A robot's forearm rolls on a gear, and something fixed must stop it at ±162° if the brake is released. You're designing that something; 200 a year.

Heights are from the gear's flange face. The flange is held by M3 cap screws on a 74 mm circle, spaced 30°, and you may use those at ±15° and ±45°. The gear's body rises inside a radius of 32 mm, and a rubber seal begins at 40.6 mm. The forearm's face turns at height 8. It has a groove 9 mm wide on a 36 mm radius, down to height 14.5, with a soft pad at each end. The pads' faces are 168.5° to each side of your part's middle at zero, and reach from height 8.3 to the groove's floor. Peak torque is 43 N m. There's some grease about, but no water.

43 N m at a 36 mm radius is 1.2 kN on one small finger, so I choose C45 steel, milled from flat bar and blackened.

The foot is a curved bar from 32.5 to 40 mm radius, which just fits between gear and seal. It is 4 mm thick. The M3 heads on it end at height 7, 1 mm under the turning forearm. Four of the gear's own screws, in a longer size, hold it, so the flange needs no new holes.

The finger spans 168.5 − 162 = 6.5° to each side, about 8.2 mm wide, and rises to height 14, 0.5 mm short of the groove's floor. The pad pushes at about height 11, 7 mm above the foot. The finger's root is 7.5 × 8.2 mm, with a section modulus of 84 mm³, so the stress is 1,200 × 7.15 / 84 = 100 MPa. C45 carries that with a good margin.

The model, in CadQuery:

```python
"""J4 stop block."""

import math
import cadquery as cq

CLEAR = {3: 3.4, 4: 4.5, 5: 5.5, 6: 6.6, 10: 11}  # ISO 273
SIZE_17_FLANGE, SIZE_17_PCD = 7, 74


def polar(r, angle):
    return r * math.cos(math.radians(angle)), r * math.sin(math.radians(angle))


def arc_slot(r, width, half_angle):
    """The outline of a curved slot or bar, anticlockwise; its round ends are centred half_angle to each side of +X."""
    outer, inner = r + width / 2, r - width / 2
    tip = lambda side: cq.Vector(*polar(r, side * half_angle)) + cq.Vector(*polar(width / 2, side * (half_angle + 90)))
    return (
        cq.Workplane("XY")
        .moveTo(*polar(outer, -half_angle))
        .threePointArc((outer, 0), polar(outer, half_angle))
        .threePointArc(tip(1), polar(inner, half_angle))
        .threePointArc((inner, 0), polar(inner, -half_angle))
        .threePointArc(tip(-1), polar(outer, -half_angle))
        .close()
    )


NECK_END = 160
NECK_GAP = 3
J4_SEAT = 148
FINGER_HALF = 6.5
STOP_GROOVE_DEPTH = 6.5
STOP_FOOT, STOP_FOOT_T, STOP_SCREW_ANGLES = (36.25, 7.5, 48), 4, (-45, -15, 15, 45)  # radius, width and half angle
FINGER_TOP = NECK_END + NECK_GAP + STOP_GROOVE_DEPTH - 0.5 - J4_SEAT - SIZE_17_FLANGE

foot = arc_slot(*STOP_FOOT).extrude(STOP_FOOT_T)

outer, inner = STOP_FOOT[0] + STOP_FOOT[1] / 2, STOP_FOOT[0] - STOP_FOOT[1] / 2
finger = (
    cq.Workplane("XY")
    .moveTo(*polar(inner, -FINGER_HALF))
    .lineTo(*polar(outer, -FINGER_HALF))
    .threePointArc((outer, 0), polar(outer, FINGER_HALF))
    .lineTo(*polar(inner, FINGER_HALF))
    .threePointArc((inner, 0), polar(inner, -FINGER_HALF))
    .close()
    .extrude(FINGER_TOP)
)

screw_holes = (
    cq.Workplane("XY", origin=(0, 0, -0.2))
    .pushPoints([polar(SIZE_17_PCD / 2, angle) for angle in STOP_SCREW_ANGLES])
    .circle(CLEAR[3] / 2)
    .extrude(STOP_FOOT_T + 0.4)
)

result = foot.union(finger).cut(screw_holes)
```
